Oil must not creep out of a lip balm pot carried in a bag at up to 45 °C, and this piece makes the seal between its screw lid and its neck. Measured up from the lid's landing face, the neck's rim comes to rest at 5.3 mm, and a flat shoulder in the lid faces it at 6.65 mm. The rim runs from 24.2 to 26.6 mm diameter and turns as it arrives. The lid's bore is 28.1 mm across under the shoulder, and the way in leads past a thread ridge 27.0 mm across. Above the shoulder, the lid's wall has a hole for a hanging eye. The piece has to stay in the lid each time it is opened. 200,000 a year, at very low cost.

Between rim and shoulder 1.35 mm is left. A 2 mm disc of closed-cell PE foam is squeezed there by 0.65 mm, a third, which lets it follow small errors in the rim. Closed cells do not soak up the oil.

It is a whole disc, not a ring, so the hole for the hanging eye stays outside the sealed room. At 28.4 mm across it is 0.3 mm wider than the bore and grips it without glue. If it slips, the 27.0 mm thread ridge still catches it. The foam is soft enough to be pushed in past that ridge.

A plain disc of stock thickness can be cut from sheet on a steel-rule die, which needs no mould.

CAD program (OpenSCAD, mm):

```openscad
// Liner, drawn unsqueezed: z = 0 is its lower face, 4.65 mm above the lid's landing face.

$fn = 96;

NECK_R = 13.3;
THREAD_DEPTH = 0.6;
THREAD_PLAY = 0.2;
BORE_R = NECK_R + THREAD_DEPTH + THREAD_PLAY;
LINER_R = BORE_R + 0.1;
LINER_T = 2;

// Closed-cell PE disc that seals the rim, with the lid's thread as a second hold
module liner() {
    cylinder(r = LINER_R, h = LINER_T);
}

liner();
```
